- At the fingertip, a chain of soft TPU bellows has to end airtight and push on a holder frame.
- Datum: centre of the frame, with y toward the fingertip.
- The frame's near wall runs from y -9.5 to -7.7. It has a round 7.8 mm seat, entered sideways through a 7.3 mm throat. Beyond it the frame is empty to y 7.7, with about 6 mm of radius free.
- The bellows' mouth has a 10.4 mm bore and is 12.4 mm outside, from y -12.5 to -10.3. Behind it the last fold widens to more than 15 mm inside.
- Air at +1 bar gives 15 N toward the fingertip. Vacuum of 0.6 bar gives 8 N back.
- The bellows is pushed on by hand before the frame is fitted.
- 100,000 a year.

Thrust goes both ways through one thin wall, so the plug grips that wall from both sides. A 12.4 mm shoulder bears on its outside under pressure, and a 10 mm bead holds its inside under vacuum. The 7.7 mm waist between them snaps through the throat into the seat.

In the bellows, an 11.3 mm shank stretches the mouth by 9% to seal it. A 13 mm crest then catches behind the mouth, in the last fold. A pull-off test should confirm that grip.

The far wall isn't needed, so the plug ends at y -3.5 with a rounded edge. I core it from the bellows' side, 8 mm wide in the barb and about 4 mm further on, and leave a 1.5 mm floor. That avoids a solid lump that would sink as it cools, and a single slide does the coring. Acetal gives a stiff, smooth snap.

CAD program (FreeCAD, mm):

```python
"""Tip plug."""

import math

import FreeCAD as App
import Part
from FreeCAD import Vector

GROOVE_R = 0.2
NECK_D = 8.5
WAIST_UNDER_WALL = 7.7  # where a neck or a fitting passes a bracket's wall; it is round, so a bracket may sit at any roll
BEAD_D, BEAD_W = 10, 1.8
MOUTH_D = 12.4
SHOULDER_T = 0.8  # of the fitting, between the mouth and the bracket
BRACKET_L = 19
BRACKET_WALL = 1.8
ROOT_R = 0.5  # half the radius on the edge of the closed end
BARB_CONE, BARB_LAND = 3.5, 0.4
MOUTH_BARB = (11.3, 13, 10, 4.5)  # its shank stretches the mouth by 9%; its crest snaps into the last fold and holds it against the air
MOUTH_CONE, MOUTH_CUP = 1.7, 8  # the length of that barb's cone, and its bore
COUPLER_BORE, COUPLER_WAIST = 4, 3.8  # the bore past the barb: at the bracket's near face, and at the bore's closed end
END_PLAY = 0.15


def turned(points):
    corners = [Vector(r, y, 0) for r, y in points]
    face = Part.Face(Part.makePolygon(corners + corners[:1]))
    return face.revolve(Vector(0, 0, 0), Vector(0, 1, 0), 360)


def beaded(end):
    """From a bracket's face, along y: the waist under its wall, the bead behind the wall, and the neck up to end."""
    middle = BRACKET_WALL + BEAD_W / 2
    bead_r = BEAD_W / 2
    bead = Vector((BEAD_D - BEAD_W) / 2, middle + END_PLAY / 3, 0)

    def groove(r, side):
        """Start, middle and end of the fillet from the wall at radius r to the bead."""
        dx = r + GROOVE_R - bead.x
        dy = side * math.sqrt((bead_r + GROOVE_R) ** 2 - dx ** 2)
        centre = bead + Vector(dx, dy, 0)
        to_wall = Vector(-1, 0, 0)
        to_bead = (bead - centre).normalize()
        halfway = (to_wall + to_bead).normalize()
        return [centre + d * GROOVE_R for d in (to_wall, halfway, to_bead)]

    waist = groove(WAIST_UNDER_WALL / 2, -1)
    neck = groove(NECK_D / 2, 1)
    foot = Vector(0, 0, 0)
    foot_edge = Vector(WAIST_UNDER_WALL / 2, 0, 0)
    top_edge = Vector(NECK_D / 2, end, 0)
    top = Vector(0, end, 0)
    outline = [
        Part.LineSegment(foot, foot_edge),
        Part.LineSegment(foot_edge, waist[0]),
        Part.Arc(*waist),
        Part.Arc(waist[2], bead + Vector(bead_r, 0, 0), neck[2]),
        Part.Arc(neck[2], neck[1], neck[0]),
        Part.LineSegment(neck[0], top_edge),
        Part.LineSegment(top_edge, top),
        Part.LineSegment(top, foot),
    ]
    face = Part.Face(Part.Wire([g.toShape() for g in outline]))
    return face.revolve(Vector(0, 0, 0), Vector(0, 1, 0), 360)


def barb(sizes, start, cone=BARB_CONE):
    """Half outline of a barb that stands out from y = start."""
    shank, crest, tip, length = sizes
    back = start + length - cone
    return [(shank / 2, start), (shank / 2, back), (crest / 2, back), (crest / 2, back + BARB_LAND), (tip / 2, start + length)]


def behind(points):
    return [(r, -y) for r, y in points[::-1]]


MOUTH_ROOT = BRACKET_L / 2 + SHOULDER_T
MOUTH_TIP = MOUTH_ROOT + MOUTH_BARB[3]
PLUG_END, PLUG_FLOOR = -3.5, 1.5  # y of a tip plug's closed end, and its thickness


def mouth_spigot(end):
    """The rear half of a fitting, up to y = end: the barb for a bellows' mouth, its shoulder, and the waist and bead that the bracket holds."""
    shoulder = [(0, BRACKET_L / 2), (MOUTH_D / 2, BRACKET_L / 2), (MOUTH_D / 2, MOUTH_ROOT)]
    rear = turned(behind([*shoulder, *barb(MOUTH_BARB, MOUTH_ROOT, MOUTH_CONE), (0, MOUTH_TIP)]))
    front = beaded(BRACKET_L / 2 + end).translated(Vector(0, -BRACKET_L / 2, 0))
    return rear.fuse(front).removeSplitter()


def mouth_bore(end):
    cup = [(MOUTH_CUP / 2, MOUTH_ROOT + 1.6), (MOUTH_CUP / 2 + 0.1, MOUTH_TIP), (0, MOUTH_TIP)]
    return turned([*behind([(COUPLER_BORE / 2, BRACKET_L / 2), *cup]), (COUPLER_WAIST / 2, end), (0, end)])


part = mouth_spigot(PLUG_END)
end_edges = [e for e in part.Edges if abs(e.CenterOfMass.y - PLUG_END) < 1e-4]
part = part.makeFillet(2 * ROOT_R, end_edges)
part = part.cut(mouth_bore(PLUG_END - PLUG_FLOOR))

result = part.removeSplitter()
Part.show(result)
```
